A 20 mm piston rod comes up through a slot in the robot's turret floor and swings as it strokes. Under the slot a gaiter does the sealing. Your part lies above it and keeps wet paint off its folds.

Coordinates are from the turret's centre, x along the slot. The rod's centre moves on y = −79 from x −136 to −31, leaning up to 34° from upright. Parked, it stands at x −106 on one side of the machine and −114 on the other; one part must serve both. It is gripped between a flange and a lid, both covering x −225 to −1 and y ±112. The lid's slot is 36 wide. M5 screws pass at x −190, −108 and −25 on y ±105, and at (−218, ±50), (−7, −45) and (−7, 79). The rod's 40 mm eye has to go through at fitting. Solvent mist; 100 a year.

The part has to give way to a moving rod and close again behind it, so it is a flat sheet of 1 mm nitrile rubber with a slit. It is cut from sheet and needs no mould.

The slit is a knife cut between two punched 2 mm holes, which keep it from tearing further, and runs from x −148 to −19. That is 12 mm past the rod's centre at both ends, because a 20 mm rod leaning 34° cuts the sheet in an oval of 12 mm half length. The rubber also stretches over the 40 mm eye when it is fitted. The model draws the cut 0.1 mm wide; the knife takes nothing out.

Lips held apart for weeks would stay apart. A 20.4 mm slot where the rod parks would spare them that, but while the rod works elsewhere such a slot is an open hole 34 mm long and 20 mm wide. A slit 2 mm wide gapes all along. Wet paint falls through either onto the folds.

So the cut is plain from end to end, and its lips meet again behind the rod. Only next to the rod do they stand open, in a wedge before and behind it, and some paint can pass there. Both parking places lie on the cut, so the same sheet fits either side. Lips that take a set at the parking place still cover more than a hole does; renew the sheet when they stay apart.

The sheet fills the lid's 225 × 224 area, and ten 5.5 mm holes let the lid's screws hold it all round.

The model, in CadQuery:

```python
"""Rod wiper."""

import cadquery as cq

CLEAR = {3: 3.4, 4: 4.5, 5: 5.5, 6: 6.6, 8: 9, 10: 11, 12: 13.5, 16: 17.5}

SLOT_HALF = 115
WIPER_T = 1
SLOT_SCREWS = [(x, y) for x in (-190, -108, -25) for y in (-105, 105)] + [(-218, -50), (-218, 50), (-7, -45), (-7, 79)]
BALANCER_PLANE = 79

ROD_SLIT = [(x, -BALANCER_PLANE) for x in (-148, -19)]
SLOT_SHEET = (225, 2 * SLOT_HALF - 6, 4, -113, 0)

w, h, r, x, y = SLOT_SHEET
(x0, slit_y), (x1, _) = ROD_SLIT

result = (
    cq.Workplane("XY")
    .moveTo(x, y)
    .rect(w, h)
    .extrude(WIPER_T)
    .edges("|Z")
    .fillet(r)
    .faces(">Z")
    .workplane(origin=(0, 0, 0))
    # one knife cut, without width; the balancer's rod parts its lips, which keep paint out of the gaiter
    .moveTo((x0 + x1) / 2, slit_y)
    .rect(x1 - x0, 0.1)
    .cutThruAll()
    # punched, so that the cut tears no further
    .pushPoints(ROD_SLIT)
    .hole(2)
    .pushPoints(SLOT_SCREWS)
    .hole(CLEAR[5])
)
```
